A toy transmitter's 2.4 GHz aerial wire sticks out of its case and needs a cover that a child can grab without harm. Distances run along the axis from the outer end of the case's collar.

- The collar is split lengthwise between the case halves. Its bore is 6 mm and runs 5.8 mm inward to the case's inner face; its outer end is 8 mm across.
- Wire: 0.7 mm thick, parallel to the axis but 0.95 mm off it, ending 10.1 mm outside the collar.
- The cover is slipped over the wire before the halves close, and must stay put without glue.
- It must not shield the signal.
- A child pulls with up to 70 N and bends it sideways; the case falls 0.85 m.

One per transmitter, 200,000 a year.

Metal would shield the aerial and a brittle plastic would snap when bent, so the stub is moulded in nylon.

The split collar can trap it, which saves glue. A 5.8 mm neck lies in the bore between a 7 mm flange inside the case and a 7.4 mm body outside. Under a 70 N pull the flange bears on a ring of about 10 mm², or 7 MPa.

The wire runs off the axis, so the hole is much wider than the wire: 3.2 mm at the mouth, narrowing to 2.7 mm. It ends 1.8 mm beyond the wire's tip, under 1.4 mm of solid nylon.

Outside, the stub stands 13.3 mm from the collar and steps down to a 4.6 mm tip, with five small raised rings. The mould parts through the axis, so rings and flange need no undercuts, and one slide forms the hole.

CAD program (build123d, mm):

```python
"""Aerial stub."""

import functools
from build123d import *

COLLAR = (9.4, 8, 25.5)
STUB_BODY_D, STUB_TIP_D, STUB_NECK_D, STUB_Y = 7.4, 4.6, 5.8, (18.4, 30.4, 32.4, 38.8)
STUB_FLANGE_D = 7
STUB_BORE_D = (3.2, 2.7)


@functools.cache
def make_aerial_stub():
    """Along z, which runs outward; its neck lies in the collar of the two shells, whose outer end is at z = 25.5."""
    foot, shoulder, waist, tip = STUB_Y
    body, top, neck, collar = STUB_BODY_D / 2, STUB_TIP_D / 2, STUB_NECK_D / 2, COLLAR[2] + 0.1
    flange, (mouth, floor) = STUB_FLANGE_D / 2, STUB_BORE_D
    with BuildPart() as stub:
        with BuildSketch(Plane.XZ):
            Polygon((mouth / 2, foot), (flange, foot), (flange, foot + 1), (neck, foot + 1), (neck, collar), (body, collar), (body - 0.1, shoulder), (top + 0.1, waist), (top, tip - 0.8), (top - 0.8, tip),
                    (0, tip), (0, tip - 1.4), (floor / 2, tip - 1.4), align=None)
            with Locations((body - 0.3, collar + 1.3), (body - 0.35, collar + 3.5), *[(top - 0.3, waist + 1.1 + 1.7 * k) for k in range(3)]):
                Circle(0.55)
        revolve(axis=Axis.Z)
    return stub.part


result = make_aerial_stub()
```
